The front of a small bed robot rides on one free-swivelling roller. Design the fork that carries it. Heights are from the floor, distances from the upright swivel axis.

The roller is 16 mm across and 13.2 mm long, and turns on a 2 mm steel pin 8 mm above the floor. The fork turns on a 4 mm steel stem, which runs in a chassis bore from 21 to 26 mm. It must be fixed to that stem, and bears upward on a flat chassis face at 21 mm, inside a hole 7.7 mm wide. Below this the chassis has a round recess, 23.2 mm wide, from 17 to 18.6 mm. Under 17 mm, keep within 17 mm of the axis in every direction.

It normally carries 1.3 N, and 50 N when someone leans on the robot. It must follow by itself at the lighter load, without grease, and folds of sheet must not jam it. 50,000 a year.

Running dry against the chassis points to acetal, injection moulded with two slides for the lugs.

To follow by itself the roller must trail. With 5.7 mm of trail the load of 1.3 N tilts the fork with 7.4 N mm. The side push that turns it acts at the floor, 21 mm below the thrust face, and at 0.33 N adds 6.9 N mm square to that, which makes 10.1 N mm together. The 7 mm face then bears at its edge, 3.5 mm from the axis, and takes 4.5 N mm. The other 5.6 N mm press the stem against its 5 mm long bore, with about 1.1 N at the top and, with the side push, 1.3 N at the bottom. At a friction of 0.2, the face takes about 0.9 N mm and the stem 1.0 N mm, so 0.33 N at the roller turns the fork. That is about a quarter of the load on it, and a soft tread grips the sheet better than that. The lugs then sweep a radius of about 14 mm, inside the limit.

A disc 22.4 mm wide fills the recess with 0.4 mm all round. A rounded hood comes down in front of the roller to 7.5 mm above the floor, so that folds slide under it. The roller has about 0.25 mm of play at each end.

The pin presses into 1.95 mm holes. Each lug holds it over 4.1 mm, so 25 N a side makes only 3 MPa. The stem presses into a 3.95 mm bore, 4.3 mm long. A pocket from above keeps the hood's thick side from sinking.

The model, in build123d:

```python
"""Caster fork. About its swivel axis; the roller trails toward +x."""

import math
from build123d import *

DRAFT = 0.6
BOSS_D = 4.4
TRAIL = 5.7
FORK_R, FORK_FLAT, FORK_GAP, FORK_W, LUG_R = 11.2, 9.6, 13.6, 22, 3.5
FORK_UNDER, FORK_TOP, HOOD_Z = 16.7, 18.3, 7.5
ROLLER_R = 8
PIN_D = 2
PIN_HOLE = PIN_D - 0.05
STEM_D = 4
THRUST_Z = 21
THRUST_D = 7
UP = (Align.CENTER, Align.CENTER, Align.MIN)
CUT = Mode.SUBTRACT


def pad(sketch, z0, z1, taper=0, mode=Mode.ADD):
    """Extrudes a plan from z0 to z1; it narrows on its way by the taper."""
    faces = [Pos(0, 0, z0) * (face if face.normal_at().Z > 0 else -face) for face in sketch.faces()]
    if taper and z1 < z0:
        mirror(extrude(faces, amount=z0 - z1, taper=taper, mode=Mode.PRIVATE), Plane.XY.offset(z0), mode=mode)
    else:
        extrude(faces, amount=z1 - z0, taper=taper, mode=mode)


def bosses(places, root, tip, d=BOSS_D, mode=Mode.ADD):
    """Drafted posts, d across at the tip."""
    wide = d / 2 + abs(tip - root) * math.tan(math.radians(DRAFT))
    with Locations(*[(x, y, min(root, tip)) for x, y in places]):
        Cone(*((wide, d / 2) if tip > root else (d / 2, wide)), abs(tip - root), align=UP, mode=mode)


def holes(places, z0, z1, d):
    with Locations(*[(x, y, min(z0, z1)) for x, y in places]):
        Cylinder(d / 2, abs(z1 - z0), align=UP, mode=CUT)


def rectangles(places, width, length, corner=0):
    with BuildSketch() as plan:
        with Locations(*places):
            RectangleRounded(width, length, corner) if corner else Rectangle(width, length)
    return plan.sketch


def roller_room(mode):
    pad(rectangles([(TRAIL - ROLLER_R - 0.7 + 20, 0)], 40, FORK_GAP + 0.3, 2), 0, FORK_UNDER, DRAFT, mode)


with BuildPart() as fork:
    with BuildSketch(mode=Mode.PRIVATE) as plan:
        Circle(FORK_R - 0.15)
        with Locations((-FORK_FLAT, 0)):
            Rectangle(10, 30, align=(Align.MAX, Align.CENTER), mode=CUT)
        fillet(plan.vertices().group_by(Axis.X)[0], 8)
    pad(plan.sketch, HOOD_Z, FORK_UNDER)  # hood
    draft(fork.faces().filter_by(lambda f: abs(f.normal_at().Z) < 0.5), Plane.XY.offset(FORK_UNDER), -3)
    fillet(fork.edges().group_by(Axis.Z)[0], 6.5)
    with BuildPart() as lugs:
        with Locations((TRAIL, 0, ROLLER_R)):
            with Locations(Rot(90, 0, 0), Rot(-90, 0, 0)):
                Cone(LUG_R + 1.2, LUG_R, FORK_W / 2, align=UP)
        fillet([e for e in lugs.edges().filter_by(GeomType.CIRCLE) if e.radius < LUG_R + 0.2], 0.6)
    fillet(fork.edges(Select.NEW), 2.5)
    roller_room(CUT)
    with Locations((0, 0, FORK_UNDER)):
        Cylinder(FORK_R, FORK_TOP - FORK_UNDER, align=UP)
    bosses([(0, 0)], FORK_TOP, THRUST_Z, THRUST_D)
    pad(rectangles([(-6.2, 0)], 3, 9, 1.2), FORK_TOP, HOOD_Z + 4, 4, CUT)  # cored from above
    holes([(0, 0)], FORK_UNDER, THRUST_Z, STEM_D - 0.05)
    with Locations((TRAIL, 0, ROLLER_R)):
        Cylinder(PIN_HOLE / 2, FORK_W + 2, rotation=(90, 0, 0), mode=CUT)

result = fork.part
```
